- Joins a turning column to its slewing ring. Datum: the turning axis; the carriage side is +y.
- Above: a 508 x 406 mm box column, with rails out to (±293.5, 241) and stiffeners that reach 379 mm out in x.
- Below: the ring's turning race, 729.9 mm across, with 24 holes for M16 on a 670 circle. The fixed race, 840 mm across, lies 10 mm lower and has 24 M16 screws on a 790 circle, whose heads must stay within reach.
- An 850 kg counterweight comes down inside the column to four buffers with M16 studs at (±150, ±120). Two carriage buffers with M10 studs stand at (±200, 307).
- Two cords pass down the axis through a 70 mm grommet.
- Two locking screws press 7.5 kN each on the rim, from blocks 449.6 mm from the axis.
- Tilting moment 32 kN m. 60 a year.

The column's corners lie 315 mm from the axis, almost over the 670 mm screw circle, so a plain plate carries the load with little bridging. The highest screw load is 4 x 32 / (24 x 0.67) = 8 kN, small for M16.

The disc is 38.1 mm S235, plasma cut to 890 mm. That covers the ring and leaves 4.6 mm to the locking blocks. After welding, the underside is faced 2 mm deep inside a 730.2 mm rim. This squares the seat to the column and centres the race.

The ring's threads are blind: drilled 30.5 mm into the 36.1 mm that remain, they keep the floor under the counterweight closed. One 30 mm hole on the 790 circle passes a screw head, and the column turns to bring it over each fixed screw. The buffers screw straight into the plate, and the cords pass through a 70 mm hole in the middle.

The model, in build123d:

```python
"""Foot flange. It is also the floor of the counterweight's shaft."""

import math
from build123d import *

PITCH = {4: 0.7, 5: 0.8, 6: 1, 8: 1.25, 10: 1.5, 12: 1.75, 16: 2, 20: 2.5, 24: 3}
EDGE_BREAK = 0.5  # ground off the outline of the large flat plates, where a hand meets it
FACING = 2
PILOT_PLAY = 0.2
RACE_D = 730
OUTER_PCD = 790
INNER_PCD = 670
RING_SCREWS = 24
FOOT_KEY_HOLE = 30
FOOT_HOLE = 70
FOOT_D, FOOT_T = 890, 38.1
COLUMN_D = 406.4
RAIL_BAR = (82.55, 38.1)
RAIL_STOCK = 0.5
RAIL_T = RAIL_BAR[1] - 2 * RAIL_STOCK
RAIL_FRONT = COLUMN_D / 2 + RAIL_STOCK + RAIL_T
BUFFER_X = 200
WEIGHT_BUFFERS = (300, 240)
CARRIAGE_T = 31.75
GUIDE_GAP = 50  # from either face of the carriage's plate to the rails on that side, the column's or the boom's
CARRIAGE_BACK = RAIL_FRONT + GUIDE_GAP
CARRIAGE_MID = CARRIAGE_BACK + CARRIAGE_T / 2
X, Y, Z = Vector(1, 0, 0), Vector(0, 1, 0), Vector(0, 0, 1)
UP, DOWN = (Align.CENTER, Align.CENTER, Align.MIN), (Align.CENTER, Align.CENTER, Align.MAX)
SIDES = (-1, 1)


def on(point, normal=Z, across=None):
    """A place at point whose z is normal and whose x is across."""
    return Location(Plane(origin=point, z_dir=normal, x_dir=across or (Y if abs(Vector(normal).X) > 0.9 else X)))


def grid(width, height):
    return [(sx * width / 2, sy * height / 2) for sx in SIDES for sy in SIDES]


def circle(diameter, count, start=0):
    return [polar(diameter / 2, start + 360 * k / count) for k in range(count)]


def polar(radius, degrees):
    return radius * math.cos(math.radians(degrees)), radius * math.sin(math.radians(degrees))


def level(points, z):
    return [(x, y, z) for x, y in points]


def holes(places, diameter, depth):
    with Locations(*places):
        Cylinder(diameter / 2, depth, align=DOWN, mode=Mode.SUBTRACT)


def tapped(places, size, depth):
    """Blind threads, drilled two pitches deeper than they are tapped."""
    holes(places, size, depth)
    holes(places, tap_drill(size), depth + 2 * PITCH[size])


def tap_drill(size, pitch=None):
    return round(size - (pitch or PITCH[size]) + 0.01, 1)


with BuildPart() as flange:
    Cylinder(FOOT_D / 2, FOOT_T, align=UP)
    chamfer(flange.edges().filter_by(GeomType.CIRCLE), EDGE_BREAK)
    holes([on((0, 0, 0), -Z)], RACE_D + PILOT_PLAY, FACING)
    holes([(0, 0, FOOT_T)], FOOT_HOLE, FOOT_T)
    holes([(OUTER_PCD / 2, 0, FOOT_T)], FOOT_KEY_HOLE, FOOT_T)
    tapped([on((x, y, FACING), -Z) for x, y in circle(INNER_PCD, RING_SCREWS)], 16, 26.5)
    tapped([(s * BUFFER_X, CARRIAGE_MID, FOOT_T) for s in SIDES], 10, 18)
    holes(level(grid(*WEIGHT_BUFFERS), FOOT_T), 16, FOOT_T)

result = flange.part
```
